Job: the lever that the hand squeezes on a pair of locking pliers. Take the jaw pin as origin, x toward the tail, y toward the palm; the -y side faces the other handle.

| At | Neighbour |
|---|---|
| (0, 0) | jaw, 6 mm thick |
| (39, -12) | strut, 6 mm over its bosses |
| (95, -6) | release lever, 6.2 mm wide, on a 3.8 mm pin |

The first two pins are 7.2 mm where they grip one side of this part and 6 mm on the other. The release lever widens to 10 mm toward its tail and ends at x = 172, where a finger must reach it. When the tool is locked, the lever's nose rests on this part near (73, 2).

A thrust of 4.1 kN passes between the first two pins, and the hand squeezes with 300 N. Bare hands, damp, 200,000 a year. No forming after hardening.

Three neighbours sit inside this lever, so it is a channel, open toward the other handle. I press it from 1.8 mm C45 sheet, harden it to 40 HRC, tumble it to take off sharp edges, and nickel plate it.

The walls stand 6.4 mm apart, which gives the jaw and the strut 0.2 mm a side and the release lever 0.1 mm. Two deep ears carry the jaw pin. Each main pin has a 7.2 mm hole in one wall and a 6 mm hole in the other, to suit its stepped shape. The release lever's holes are 4 mm. All are pierced after pressing, so that bending can't pull them out of line.

The back is smooth and curved for the palm, and its inner face is the floor that the lever's nose rests on. Toward the tail the channel spreads to a spoon about 14 mm wide, which takes in the 10 mm lever. It ends at x = 158.5 and leaves about 14 mm of the release lever free for the finger.

CAD program (CadQuery, mm):

```python
"""Moving handle."""

import cadquery as cq

SHEET = 1.8  # both handles
WEB = 6  # the moving jaw and the link's boss, which turn in the channels
CHANNEL = WEB + 0.4  # between the cheeks of either handle
WIDTH = CHANNEL + 2 * SHEET
HOLE = 6
SMALL_HOLE = 4
PIVOT = 7.2  # the knurled necks of the two main pins, at the origin and at C
C = (39, -12)  # the toggle link's, on the moving handle
E = (95, -6)  # the release lever's, on the moving handle
BACK_R, SPOON_R = 4.5, 6.5
EAR_ROWS = [(-12, 16, WIDTH / 2), (7, 13.5, WIDTH / 2)]
HANDLE_ROWS = [(x, y, WIDTH / 2) for x, y in [(10, 10.6), (29, 7.8), (48, 5.1), (67, 3.4), (86, 4.8), (105, 9.3)]]
SPOON_ROWS = [HANDLE_ROWS[-1], (119, 14, 5.6), (133, 18.3, 6.5), (147, 21, 7), (161, 23.1, 7.1)]
HANDLE_FORM = [EAR_ROWS, [EAR_ROWS[-1], HANDLE_ROWS[0]], HANDLE_ROWS, SPOON_ROWS]
HANDLE_EDGE = [(10, 30, 0), (10, 7.3, 1.5), (-9, 10.5, 9), (-9, -6.6, 8), (41, -21.6, 20), (62, -15.3, 80), (85, -11.8, 80), (102, -11, 14),
               (126, 6.8, 60), (152, 16.8, 12), (158.5, 20.6, 0), (158.5, 30, 0)]


def outline(corners):
    points = [c[:2] for c in corners]
    sketch = cq.Sketch().polygon(points + points[:1])
    for x, y, radius in corners:
        if radius:
            sketch = sketch.reset().vertices(cq.selectors.NearestToPointSelector((x, y, 0))).fillet(radius)
    return sketch.reset()


def section(x, y, height, width, radius):
    face = cq.Face.makePlane(width, height)
    wire = face.fillet2D(radius, face.Vertices()).outerWire()
    return wire.moved(cq.Plane.named("YZ", (x, y, 0)).location)


def trough(form, wall, corner, height=60):
    """The outside of a channel that opens toward -y, or with wall the room in it. Its back is flat between corner radii."""
    body = cq.Workplane()
    for rows in form:
        sections = [
            section(x, back - height / 2, height - 2 * wall, 2 * (half - wall), corner - wall)
            for x, back, half in rows
        ]
        body = body.union(cq.Workplane(obj=cq.Solid.makeLoft(sections)))
    return body


def pressing(form, wall, edge, corner, end_r):
    """A pressed channel, trimmed to its edge; end_r rounds its tail."""
    sheet = (
        trough(form, 0, corner)
        .cut(trough(form, wall, corner))
        .intersect(cq.Workplane("XY").placeSketch(outline(edge)).extrude(WIDTH, both=True))
    )
    box = sheet.val().BoundingBox()
    tail = (
        cq.Workplane("XZ")
        .rect(2 * box.xmax, box.zlen + 0.2)
        .extrude(box.ylen, both=True)
        .edges("|Y")
        .fillet(end_r)
    )
    return sheet.intersect(tail)


def pivot_holes(*points):
    """For shoulder rivets: the far cheek grips the knurled neck, the near one the tail."""
    necks = cq.Workplane("XY").pushPoints(points).circle(PIVOT / 2).extrude(-WIDTH)
    tails = cq.Workplane("XY").pushPoints(points).circle(HOLE / 2).extrude(WIDTH, both=True)
    return necks.union(tails)


handle = (
    pressing(HANDLE_FORM, SHEET, HANDLE_EDGE, BACK_R, SPOON_R)
    .cut(pivot_holes((0, 0), C))
    .cut(cq.Workplane("XY").moveTo(*E).circle(SMALL_HOLE / 2).extrude(WIDTH, both=True))
)

result = handle
```
